Behind a sweeper's rear left corner cover, one part must hold three lamps, the cover and one corner of the display panel.

Datum: X forward from the rear axle, Y left, Z up from the road.
- Cover: 3 mm plastic. Its outer face is at X = -341 at Z = 760, leaning 2.5° forward as it rises. Outboard of Y = 272 it slants 13° forward.
- Lamps: 12 mm threaded stems with nuts, square to the slant, at Y = 315 and Z = 658, 736 and 814.
- Panel: one M5 screw from behind the machine at Y = 250, Z = 760; seat 9 mm inside the outer face.
- Frame: 40 mm square steel post, rear face at X = -200, Y = 316 to 356.
- A gate turns within 39 mm of the line X = -316, Z = 619, out to Y = 277.
- A 100 N push at the panel's screw.
- 100 a year, outdoors.

One folded sheet can follow all three faces. It is 2.5 mm S235, laser-cut, folded and welded to the post.

From Y = 236 it runs flat, 9 mm inside the cover's face, as the panel's seat. At Y = 297 it bends 13° and lies against the inside of the slanted cover, so the lamps' own nuts clamp cover and bracket together. At Y = 339 it turns forward and runs about 120 mm to the post.

It is 190 mm high, which takes in all three lamps. The 100 N push acts 88 mm from the forward flange and bends it to 100 × 88/198 = 44 MPa.

The lamp holes are 13 mm, 1 mm over the stems, because the plastic cover sets the lamps' position. The panel's hole is 6.4 mm, for a self-clinching M5 nut. Inboard of the lowest lamp the sheet is cut away below Z = 666, about 8 mm above the gate's path.

The part in CadQuery (millimetres):

```python
"""Left lamp bracket."""

from math import atan2, degrees, hypot
import cadquery as cq

CLINCH = {3: (4.2, 6.3, 1.5), 5: (6.4, 8.7, 2), 6: (8.7, 11, 4)}  # self-clinching nuts: hole, body, height
WALL = 3
SEAM_Y = 345
SEAM = [(-338, 128, 45), (-336, 480, 2000), (-311, 1058, 180), (130, 1100, 2500), (1068, 1098, 375), (1085, 352, 60), (670, 352, 60), (560, 128, 80)]
CROWN = 17
CROWN_Y = 272
LAMP_Y = 315
LAMP_Z = (814, 736, 658)
PANEL_SCREW_Y = 250
PANEL_SCREW_Z = 760
PANEL_SPACER = 6
LAMP_STEM = 12
TUBE = 40
POST_X = -180
CHAMBER_T = 2.5
BEND_RADIUS = 2.5


def on_tail(y, z, below=0):
    """A place on the straight part of the cover's tail; its x axis points to the robot's right, its z axis outward."""
    (x0, z0, _), (x1, z1, _) = SEAM[1:3]
    run, rise = x1 - x0, z1 - z0
    x = x0 + (z - z0) * run / rise - CROWN * hypot(run, rise) / rise
    plane = cq.Plane(origin=(x, 0, z), xDir=(0, -1, 0), normal=(-rise, 0, run))
    return cq.Location(plane) * cq.Location((-y, 0, -below))


def on_pillar(side, z):
    """A lamp's place on the tail's slanted corner."""
    slope = CROWN / (SEAM_Y - CROWN_Y)
    tilt = cq.Location((0, 0, 0), (0, 1, 0), -side * degrees(atan2(slope, 1)))
    return on_tail(side * LAMP_Y, z, slope * (LAMP_Y - CROWN_Y)) * tilt


def make_left_lamp_bracket():
    """Lies inside the corner cover, and reaches across to the display panel's screw and forward to the frame's post."""
    slope, outer = CROWN / (SEAM_Y - CROWN_Y), SEAM_Y - 6
    length, top = 190, 72

    def bends(inward):
        """The section's two corners, on the sheet's outside or further inward."""
        wall, flat, side = WALL + inward, WALL + PANEL_SPACER + inward, outer - inward
        knee = CROWN_Y + (flat - wall * hypot(1, slope)) / slope
        return [(-knee, -flat), (-side, -slope * (side - CROWN_Y) - wall * hypot(1, slope))]

    near, far = bends(0), bends(CHAMBER_T)
    start, flat = 14 - PANEL_SCREW_Y, WALL + PANEL_SPACER
    section = [
        (start, -flat), *near, (-outer, -170),
        (-outer + CHAMBER_T, -170), *far[::-1], (start, -flat - CHAMBER_T),
    ]
    sheet = cq.Workplane("XZ", origin=(0, top, 0)).polyline(section).close().extrude(length)
    for corners, radius in ((near, BEND_RADIUS + CHAMBER_T), (far, BEND_RADIUS)):
        for x, z in corners:
            corner = cq.selectors.NearestToPointSelector((x, top - length / 2, z))
            sheet = sheet.edges(corner).fillet(radius)
    bracket = cq.Workplane(obj=sheet.val().moved(on_tail(0, PANEL_SCREW_Z)))

    # the post's face ends the sheet
    bracket = bracket.cut(
        cq.Workplane("YZ", origin=(POST_X - TUBE / 2, LAMP_Y, PANEL_SCREW_Z)).rect(400, 400).extrude(200)
    )

    # room for the gate to swing
    room = on_pillar(1, LAMP_Z[-1]) * cq.Location((12, 8 - 40 / 2, 0))
    bracket = bracket.cut(cq.Workplane(cq.Plane(room)).box(120, 40, 60, centered=(False, True, True)))

    for z in LAMP_Z:
        bracket = bracket.cut(
            cq.Workplane(cq.Plane(on_pillar(1, z))).circle(LAMP_STEM / 2 + 0.5).extrude(-10)
        )
    return bracket.cut(
        cq.Workplane(cq.Plane(on_tail(PANEL_SCREW_Y, PANEL_SCREW_Z))).circle(CLINCH[5][0] / 2).extrude(-15)
    )


result = make_left_lamp_bracket()
```
